Above each wheel of our robot the round wall is only a narrow strip, and its end needs something to hold on to. There is no floor below it to stand on, so the support has to come down from the top plate.

Measure down from the top plate's underside and inward from the support's outer face, which lies against the wall. The plate is 3 mm thick, with a 4.5 mm hole 6 mm inward. The wall is 1.5 mm thick, with a 4.5 mm hole 48 mm down; its lower edge is 59 mm down. The tyre's top is 60 mm down and passes right below.

Someone may push the wall here with 50 N. Ten a year, for indoor use.

A plain block hung from the plate is enough. It is sawn from 12 mm square 6061 bar, 55 mm long, so it ends 5 mm above the tyre and still reaches 7 mm past the wall's screw.

The top end has an M4 thread, 8.4 mm deep, on the bar's centre line, 6 mm in from the wall. The second M4 thread runs right across the bar, 48 mm down. A through thread is easier to tap than a blind one, and an 8 mm screw engages 6.5 mm of it behind the wall.

A 50 N push at the lower screw makes 50 x 0.048 = 2.4 N m at the plate. The upper screw sits 6 mm from the edge about which the block would pry, so it feels 2.4 / 0.006 = 400 N, little for M4. A bent sheet tab would flex more and need a nut.

CAD program (CadQuery, mm):

```python
"""Wall hanger."""

import cadquery as cq

PITCH = {2: 0.4, 2.5: 0.45, 3: 0.5, 4: 0.7, 5: 0.8, 6: 1.0, 8: 1.25}  # ISO 261, coarse
LID_Z = 185
POST = 12
HANGER_H = 55
HANGER_SCREW_Z = 137


def thread_depth(d, engaged):
    """A blind thread runs two pitches past the screw's tip."""
    return round(engaged + 2 * PITCH[d], 1)


def tapped(body, spot, d, engaged):
    """Blind thread in the top face, with the tap drill's run-out below it."""
    depth = thread_depth(d, engaged)
    return (
        body.faces(">Z").workplane(origin=spot).hole(d, depth)
        .faces(">Z").workplane(origin=spot).hole(d - PITCH[d], depth + 2 * PITCH[d])
    )


hanger = cq.Workplane("XY", origin=(-POST / 2, 0, -HANGER_H)).box(
    POST, POST, HANGER_H, centered=(True, True, False)
)
hanger = tapped(hanger, (-POST / 2, 0, 0), 4, 7)
# the +x face lies against the wall
hanger = hanger.faces(">X").workplane(origin=(0, 0, HANGER_SCREW_Z - LID_Z)).hole(4)

result = hanger
```
